Soft grip for the tip of a toy claw's jaw. Each claw has two, so 400,000 are needed a year, and one shape must serve both jaws, turned over. Datum: middle of the gripping face, y into the jaw, z across its thickness.

- The opposite pad meets it at y = 0.
- The jaw's tip is about 10 mm long, from x = −5.1 to 5.0, and 16.7 mm high. Its face at y = 2.4 is flat between corners of 1.2 mm radius. The pad should keep this hard plastic off the toy.
- The tip's wall is 1.2 mm thick, with a slot centred at x = −1, 3.15 mm long and 9.15 mm high.
- Behind it is a hollow at least 13.4 mm high. Its floor at y = 3.6 is flat from x = −3.5 to 2.8, between corners of 0.6 mm radius, and at y = 7.6 it runs from −5.4 to 1.6.
- The jaw is split at z = 0 and closes over the pad.
- It holds a 150 g soft toy by friction and is pressed with up to 11 N.
- A child's pull of 90 N must not remove it.

Friction and a safe hold both point to a soft, tough rubber that moulds quickly, so the pad is injection moulded in TPE. The face is 10.2 x 17 mm and 2.4 mm thick, with rounded edges.

Glue would add a step and could fail, and the split jaw offers something better: a T-shaped root that the two halves trap. The neck, 3 x 9 mm, fills the slot. At 90 N it carries 90 / 27 = 3.3 MPa.

A soft foot can roll up and slip through its slot, so this one is 4 mm thick and follows the hollow's slanting walls, with about 0.15 mm to spare on the curved side and 0.37 mm on the straight one. It has no room to turn. It is 12.6 mm high and overlaps the slot by about 1.7 mm at top and bottom. Whether it stays in at 90 N is still to be tested.

The shape is the same above and below z = 0, so a turned pad fits the other jaw and one mould is enough.

CAD program (FreeCAD, mm):

```python
"""Pad."""

import math

import FreeCAD as App
import Part
from FreeCAD import Vector

WALL = 1.2
DRAFT = 1.0
PIN_DRAFT = 0.5  # the plate with the gripping face
PLAY = 0.25  # the foot's outline lies this far inside the hollow's, then moves as far towards the face
SMALLEST_R = 0.6
JAW_TIP_Y = 2.4
JAW_BACK = [(86.5, JAW_TIP_Y), (70.7, 31.2)]  # tip, elbow
JAW_BITE_AT, JAW_BITE_R = (49.1, -4.3), 27.6
PAD_X, PAD_L, PAD_H, PAD_CORNER, PAD_EDGE = 80.7, 10.2, 17, 0.6, 0.4
PAD_NECK, PAD_ROOT_X = (3, 9), -1  # (length, height) and place of the T root's neck
PAD_FOOT_H, PAD_FOOT_T = 12.6, 4  # its foot fills the hollow of the jaw's tip from wall to wall


def arc(x, y, radius, start, end):
    """An arc about (x, y) between two angles in degrees."""
    angles = [math.radians(a) for a in (start, (start + end) / 2, end)]
    return Part.Arc(*[Vector(x + radius * math.cos(a), y + radius * math.sin(a), 0) for a in angles])


def rectangle(inset, x0, x1, y0, y1, radius=0):
    """A rectangle, or the line that lies inset within it."""
    if not radius:
        x0, x1, y0, y1 = x0 + inset, x1 - inset, y0 + inset, y1 - inset
        return Part.makePolygon([Vector(x0, y0, 0), Vector(x1, y0, 0), Vector(x1, y1, 0),
                                 Vector(x0, y1, 0), Vector(x0, y0, 0)])
    r = radius - inset
    arcs = [
        arc(x0 + radius, y0 + radius, r, 180, 270),
        arc(x1 - radius, y0 + radius, r, 270, 360),
        arc(x1 - radius, y1 - radius, r, 0, 90),
        arc(x0 + radius, y1 - radius, r, 90, 180),
    ]
    edges = []
    for corner, after in zip(arcs, arcs[1:] + arcs[:1]):
        edges += [corner.toShape(), Part.LineSegment(corner.EndPoint, after.StartPoint).toShape()]
    return Part.Wire(edges)


def hollow(inset):
    """The hollow of the jaw's tip, less the play, in the pad's frame; it runs on past the foot's end."""
    deep = WALL + PLAY + SMALLEST_R
    (tip_x, tip_y), (elbow_x, elbow_y) = JAW_BACK
    back = math.atan2(tip_x - elbow_x, elbow_y - tip_y)  # the way the jaw's back faces
    bite_x, bite_y = JAW_BITE_AT[0] - PAD_X, JAW_BITE_AT[1] - PLAY

    # Centres of the two rounded corners
    corner_y = tip_y + deep - PLAY
    tip_corner_x = tip_x - PAD_X - deep * (1 + math.sin(back)) / math.cos(back)
    bite_angle = math.asin((corner_y - bite_y) / (JAW_BITE_R + deep))
    bite_corner_x = bite_x + (JAW_BITE_R + deep) * math.cos(bite_angle)

    r = SMALLEST_R - inset
    tip = arc(tip_corner_x, corner_y, r, -90, math.degrees(back))
    bite = arc(bite_x, bite_y, JAW_BITE_R + WALL + PLAY + inset, 30, math.degrees(bite_angle))
    corner = arc(bite_corner_x, corner_y, r, 180 + math.degrees(bite_angle), 270)
    end_y = bite.StartPoint.y
    end = Vector(tip.EndPoint.x - (end_y - tip.EndPoint.y) * math.tan(back), end_y, 0)
    return Part.Wire([
        tip.toShape(),
        Part.LineSegment(tip.EndPoint, end).toShape(),
        Part.LineSegment(end, bite.StartPoint).toShape(),
        bite.toShape(),
        corner.toShape(),
        Part.LineSegment(corner.EndPoint, tip.StartPoint).toShape(),
    ])


def prism(height, angle, outline, *sizes):
    """The outline at z = 0, drafted in towards the height."""
    top = outline(height * math.tan(math.radians(angle)), *sizes)
    top.translate(Vector(0, 0, height))
    return Part.makeLoft([outline(0, *sizes), top], True, True)


(neck_l, neck_h), foot_y = PAD_NECK, JAW_TIP_Y + WALL
plate = prism(PAD_H / 2, PIN_DRAFT, rectangle, -PAD_L / 2, PAD_L / 2, 0, JAW_TIP_Y, PAD_CORNER)
plate = plate.makeFillet(PAD_EDGE, [e for e in plate.Edges if e.BoundBox.ZMin > PAD_H / 2 - 0.01])

# The T root that the jaw's halves trap
neck = prism(neck_h / 2, DRAFT, rectangle,
             PAD_ROOT_X - neck_l / 2, PAD_ROOT_X + neck_l / 2, JAW_TIP_Y / 2, foot_y + PAD_FOOT_T / 2)
foot = prism(PAD_FOOT_H / 2, DRAFT, hollow).common(
    prism(PAD_FOOT_H / 2, DRAFT, rectangle, -PAD_L, PAD_L, 0, foot_y + PAD_FOOT_T))

half = plate.multiFuse([neck, foot]).removeSplitter()
result = half.fuse(half.mirror(Vector(0, 0, 0), Vector(0, 0, 1))).removeSplitter()
Part.show(result)
```
